On each leg arm of a hip machine the knee pad swivels on an upright shaft. This piece holds the shaft's two bushes and joins them to the arm.

Datum: the shaft's shoulder, on its axis; distances downward.
- Shaft: 24.95 mm diameter, with 61.3 mm from the shoulder to the washer at its lower end.
- Bushes: bought, plastic, 25 × 28 mm, one from each end. Each has 20 mm in its seat and a flange 1.5 mm thick, 35 mm across.
- Arm: a horizontal 50 mm steel tube, its axis 27.5 mm down and 44 mm to the side.
- Load: 470 N sideways on the pad, 402 mm above the shoulder.
- With the legs shut, its side lands on a rubber buffer.
- The pad must turn freely by hand.
- 300 a year.

The pad's force has a long lever: 402 mm plus 30 mm down to the middle of the socket. The bushes must resist about 203 N m between them, so I set them as far apart as the shaft allows. The length is 61.3 less two flanges and 0.3 mm of play, which is 58 mm. The bush centres are then 38 mm apart and each carries about 5.5 kN, or 11 MPa on its 25 × 20 mm.

I turn the piece from S235 bar, because it is welded to the arm. Each end has a 28 mm seat, 22 mm deep, so the bush seats on its flange and not on the bottom. Between them a 26 mm bore clears the shaft.

The outside is 55 mm. It sinks 8.5 mm into the arm tube, which gives the weld a saddle. The 13.5 mm wall round the seats is there to keep them round under welding heat. It also gives the buffer a broad, smooth face.

The model, in CadQuery:

```python
"""Socket. z = 0 is its lower end, on the shaft's axis, and z runs upward; the shaft's shoulder is at z = 59.5."""

import cadquery as cq

SOCKET_D = 55
SOCKET_L = 58
BUSH_SEAT = 28
BUSH_L = 22

bore = 26
lead = 0.5

result = (
    cq.Workplane("XY")
    .circle(SOCKET_D / 2)
    .circle(bore / 2)
    .extrude(SOCKET_L)
    .faces(">Z")
    .workplane(origin=(0, 0, 0))
    .hole(BUSH_SEAT, BUSH_L)
    .faces("<Z")
    .workplane(origin=(0, 0, 0))
    .hole(BUSH_SEAT, BUSH_L)
    .faces("<Z or >Z")
    .edges()
    .chamfer(lead)
)
```
